A steel tube, 25 mm outside with a 2.5 mm wall, carries a signal tower above a driverless tractor. It passes down through a 2 mm console lid to a lower support, and something on the lid must hold it steady and stop it sliding down or turning. From the tube's axis on the lid's top face, the lid has a 26 mm hole and three 5.5 mm holes on a 35 mm circle at 60°, 180° and 300°, reached from below. The tower weighs 0.33 kg and someone may push its top, 857 mm up, with 100 N. The tube must come out with hand tools for transport. It is an indoor part, 150 a year.

Holding a round tube upright calls for a round sleeve, turned from 6061 bar. The bore is 25.4 mm, so the tube drops through by hand. The outside is 46 mm, which leaves a 10.3 mm wall, and the 35 mm screw circle runs almost down its middle.

Three M5 holes are tapped 12 mm deep from below, so no screw shows on the lid. Two M6 set screws, at 24 and 46 mm height, press the tube against the far side of the bore. Being 22 mm apart, they take up the 0.4 mm of play along a length and not at one point, and both sit above the ends of the M5 holes. The same wall gives them about 10 mm of thread. At 58 mm tall the sleeve covers both screws. Loosening two screws frees the tube.

CAD program (CadQuery, mm):

```python
"""Mast foot."""

import math
import cadquery as cq

MAST_D = 25
FOOT_PCD = 35
FOOT_SET_Z = (24, 46)
MAST_SEAT = MAST_D + 0.4
PITCH = {3: 0.5, 4: 0.7, 5: 0.8, 6: 1, 8: 1.25, 10: 1.5, 12: 1.75}
CORE = {3: 2.5, 4: 3.3, 5: 4.2, 6: 5, 8: 6.8, 10: 8.5, 12: 10.2}
TAP_DEPTH = {3: 7, 4: 12, 5: 12, 6: 17, 8: 17}  # blind threads
BREAK = 0.5  # lead-in on turned and bored edges


def blind_hole(d, depth):
    """A drilled hole that runs down from z = 0 and ends in the drill's point."""
    point = d / 2 * math.tan(math.radians(20))
    return (
        cq.Workplane("XZ")
        .polyline([(0, -depth - point), (d / 2, -depth), (d / 2, 0), (0, 0)])
        .close()
        .revolve(360, (0, 0), (0, 1))
    )


def tapped_hole(d, depth=None):
    depth = depth or TAP_DEPTH[d]
    thread = cq.Workplane("XY").circle(d / 2).extrude(-depth)
    return blind_hole(CORE[d], depth + 3 * PITCH[d]).union(thread)


foot_screw = tapped_hole(5).rotate((0, 0, 0), (1, 0, 0), 180).val()
foot_screws = (
    cq.Workplane("XY")
    .polarArray(FOOT_PCD / 2, 60, 360, 3)
    .eachpoint(lambda loc: foot_screw.moved(loc))
)
set_screws = (
    cq.Workplane("YZ")
    .pushPoints([(0, z) for z in FOOT_SET_Z])
    .circle(3)
    .extrude(30)
)

foot = (
    cq.Workplane("XY")
    .circle(46 / 2)
    .circle(MAST_SEAT / 2)
    .extrude(58)
    .faces("|Z")
    .edges()
    .chamfer(BREAK)
    .cut(foot_screws)
    .cut(set_screws)
)

result = foot
```
